Each disposable filter unit has two closures for its bottle, a funnel and a storage cap, and both need the same seal. That makes 500,000 seals a year.

Measured from the neck's axis, the seal sits in a round recess of 42.3 mm diameter and 2 mm depth. In the funnel the recess has a flat floor from 19.5 mm radius outward; in the cap the floor is flat right across. The bottle presses into the seal with a lip at 20.2 mm radius, 0.6 mm wide. Its neck has a bore of 37.4 mm, which must stay open for air.

Hand tightening gives roughly 55 to 80 N, and 93 kPa of vacuum adds about 120 N in the funnel. The seal must stay in its recess when a closure is taken off, without glue. It touches sterile medium, at 4 to 37 °C, after gamma sterilising.

A plain flat ring is enough, because the bottle's narrow lip makes the sealing pressure: 80 N on 2π × 20.2 × 0.6 = 76 mm² is about 1 MPa. The material must give way at that pressure, so I choose silicone of 40 Shore A, which also stands the medium and gamma.

Flat rings need no mould. A steel-rule die cuts each one from 2 mm sheet in a single stroke, which suits half a million a year.

The outside is 43 mm, 0.7 mm over the recess, so the ring holds itself in by its own squeeze. The hole is 37 mm, only slightly inside the neck's bore. That leaves a web 3 mm wide, stiff enough to handle and to press in, with the lip landing near its middle. Both faces are alike, so it can't go in the wrong way up.

CAD program (build123d, mm):

```python
"""Neck gasket."""

from build123d import *

GASKET_D = 43
GASKET_BORE = 37
GASKET_T = 2

with BuildPart() as gasket:
    with BuildSketch():
        Circle(GASKET_D / 2)
        Circle(GASKET_BORE / 2, mode=Mode.SUBTRACT)
    extrude(amount=GASKET_T)

result = gasket.part
```
